Close the cable opening in a robot arm's elbow. Slack cables and a pair of plugs lie behind it, so it needs depth inside as well as a lid. It sits on the outer corner of the arm, where it takes the knocks and where people may be touched by it.

The elbow's face is flat, 82 mm wide, with rounded sides. On its centreline it runs from x = −60.5 to x = 56.5, where the body flares down to a tube. M2.5 threads, 6.3 mm deep, are at (−48, ±18), (4, ±36.8) and (51.5, ±18). A 1 mm foam seal lies on the face and must end up at 0.7 mm. Dust and splashes; the cover is opened for service. 200 a year, for several years.

People may be touched by this corner, so the cover is a smooth dome, 27 mm high. Polypropylene gives under a knock and springs back. A dome with screw posts would be slow to mill, and 200 a year over several years can carry a simple mould.

The shape is part of an ellipsoid whose centre lies 17.5 mm below the cover's rim. Its sides therefore lean in by at least 23° and leave the mould easily. The flat end toward the tube leans by about 6°. The wall is 2 mm.

Six posts carry the screws. They and their wells taper, again for the mould. Each M2.5 head sits in its well on a 1 mm floor (`COVER_SEAT`), so the screw stays short. A cap head is 2.5 mm high and the dome falls away beside it: on a 2.5 mm floor its outer edge would stand up to 0.5 mm out of the surface that people may touch. The 1 mm floor puts every head at least 0.2 mm below the surface. An M2.5 × 6 screw reaches 6 − 1 − 0.7 = 4.3 mm into the metal.

Under each post a Ø4.4 stop stands 0.7 mm proud and lands on the metal. It sets the foam's height and takes the screw's force.

The part in CadQuery (millimetres):

```python
"""Elbow cover. x and y are those of the elbow's face; z = 0 is the cover's rim, which stands 0.7 above that face."""

import cadquery as cq

COVER_END = 56.5
COVER_WALL = 2
DOME_LONG, DOME_R, DOME_SINK, DOME_SHIFT = 68, 44.5, 17.5, 2
COVER_SCREWS = [(a, side * y) for a, y in ((-48, 18), (4, 36.8), (51.5, 18)) for side in (1, -1)]
COVER_SEAT, COVER_BOSS_R = 1, 4  # the seat is low enough to keep the cap heads below the dome's surface
COVER_STOP_R = 2.2
COVER_STOP_H = 0.7
CLEAR = {2: 2.4, 2.5: 2.9, 3: 3.4, 4: 4.5, 5: 5.5, 6: 6.6, 8: 9}


def up(z):
    """The face at z that looks along +z."""
    return cq.Workplane("XY", origin=(0, 0, z))


def screw_cones(z, r_bottom, r_top):
    """A cone on each screw's axis, standing on the face at z."""
    cone = cq.Solid.makeCone(r_bottom, r_top, DOME_R - DOME_SINK)
    return up(z).pushPoints(COVER_SCREWS).eachpoint(lambda loc: cone.moved(loc), True)


def dome(wall):
    """The elbow cover's outside, or with a wall the room under it."""
    end = COVER_END - wall
    body = (
        cq.Workplane("XY", origin=(DOME_SHIFT, 0, -DOME_SINK))
        .ellipseArc(DOME_LONG - wall, DOME_R - wall, 0, 180, startAtCurrent=False)
        .close()
        .revolve(360, (0, 0), (1, 0))
    )
    # above the rim and behind the sloping end
    kept = (
        cq.Workplane("XZ")
        .polyline([(-DOME_LONG, 0), (end, 0), (end - 0.1 * DOME_R, DOME_R), (-DOME_LONG, DOME_R)])
        .close()
        .extrude(DOME_R, both=True)
    )
    return body.intersect(kept)


def cover_room():
    return dome(COVER_WALL).cut(screw_cones(0, COVER_BOSS_R, COVER_BOSS_R + 0.5))  # screw bosses


stops = up(0).pushPoints(COVER_SCREWS).circle(COVER_STOP_R).extrude(-COVER_STOP_H)
holes = up(COVER_SEAT).pushPoints(COVER_SCREWS).circle(CLEAR[2.5] / 2).extrude(-(COVER_SEAT + COVER_STOP_H))

cover = (
    dome(0)
    .cut(cover_room())
    .cut(screw_cones(COVER_SEAT, 2.45, 2.9))  # screw wells
    .union(stops)
    .cut(holes)
)

result = cover
```
